Round the front of a drone's distance sensor we want a coloured frame that hides a glue joint and takes the first knock if the craft tips over.

It is glued to a flat front, 15.4 mm high, 21.2 mm wide at its foot and 20.8 mm at its top, with upright edges rounded at 0.6 mm and upper corners at 2.6 mm. Taking the middle of the sensor's face as datum, the front reaches from 7.3 mm below to 8.1 mm above. The sensor's opening, 17 mm wide, is cut into it from the lower edge to 5.8 mm above the datum, and the edge of the head's floor, 1.2 mm thick, lies flush below it. A plate 19 x 13 mm with 2.1 mm corners and 1 mm thick is glued to the same front, inside the frame. The two lenses end 0.3 mm in front of the flat. The frame must stand clear of the plate all round and at least 1 mm proud of it. It may overhang the front slightly, but must stay within 24 x 17 mm, because the head turns just above a fixed collar. Fifty thousand a year.

A plain moulded ring does the job. I take ABS, which glues well and can be coloured in the mass, so no paint can chip at the first knock.

The opening is 19.2 x 13.2 mm at the back, 0.1 mm clear of the plate on every side. There the frame is 1.4 mm wide at the sides and 1.8 mm above and below, which makes the outside 22 x 16.8 mm, with corners rounded at 2 mm. It overhangs the front by 0.4 to 0.6 mm at each side, by 0.3 mm above and by 1.1 mm below, covers the lower corners by 0.16 mm, and so hides the edge of the joint all round. A frame 1.4 mm wide all round, with corners rounded at 3.6 mm to run parallel with those of the plate, would end 0.1 mm short of the front's upper edge and leave up to 0.7 mm of the front bare at the lower corners, where squeezed-out glue would show. The outside stays within 24 x 17 mm, though its corners don't run parallel with those of the plate. The glue holds on 1.5 mm along the top and on 0.4 mm at each side; the lower limb crosses the sensor's opening and is backed by the head's floor.

At 2.4 mm deep it stands 1.4 mm proud of the plate and 2.1 mm ahead of the lenses. A flat surface therefore meets the frame first.

The outside leans in by 2° so that it leaves the mould, and a 0.3 mm chamfer breaks the front edge.

The opening narrows by 0.5° toward the front, because the ring shrinks onto the mould's core there and would drag along straight walls. That takes 0.02 mm a side over the full depth and leaves 0.09 mm beside the plate.

The part in CadQuery (millimetres):

```python
"""Turret bezel. Drawn on the head's front, with z along the sensor's line of sight."""

import cadquery as cq

FACE = (22, 16, 3.6)  # the opening is this outline moved inward by 1.4
BEZEL = (22, 16.8, 2)  # width, height and radius of the outside, which hides the glue joint
BEZEL_DEPTH = 2.4


def outline(width, high, r):
    return cq.Sketch().rect(width, high).vertices().fillet(r)


width, high, r = FACE
opening = (
    cq.Workplane("XY")
    .placeSketch(outline(width - 2 * 1.4, high - 2 * 1.4, r - 1.4))
    .extrude(BEZEL_DEPTH, taper=0.5)
)
bezel = (
    cq.Workplane("XY")
    .placeSketch(outline(*BEZEL))
    .extrude(BEZEL_DEPTH, taper=2)
    .faces(">Z")
    .edges()
    .chamfer(0.3)
    .cut(opening)
)

result = bezel
```
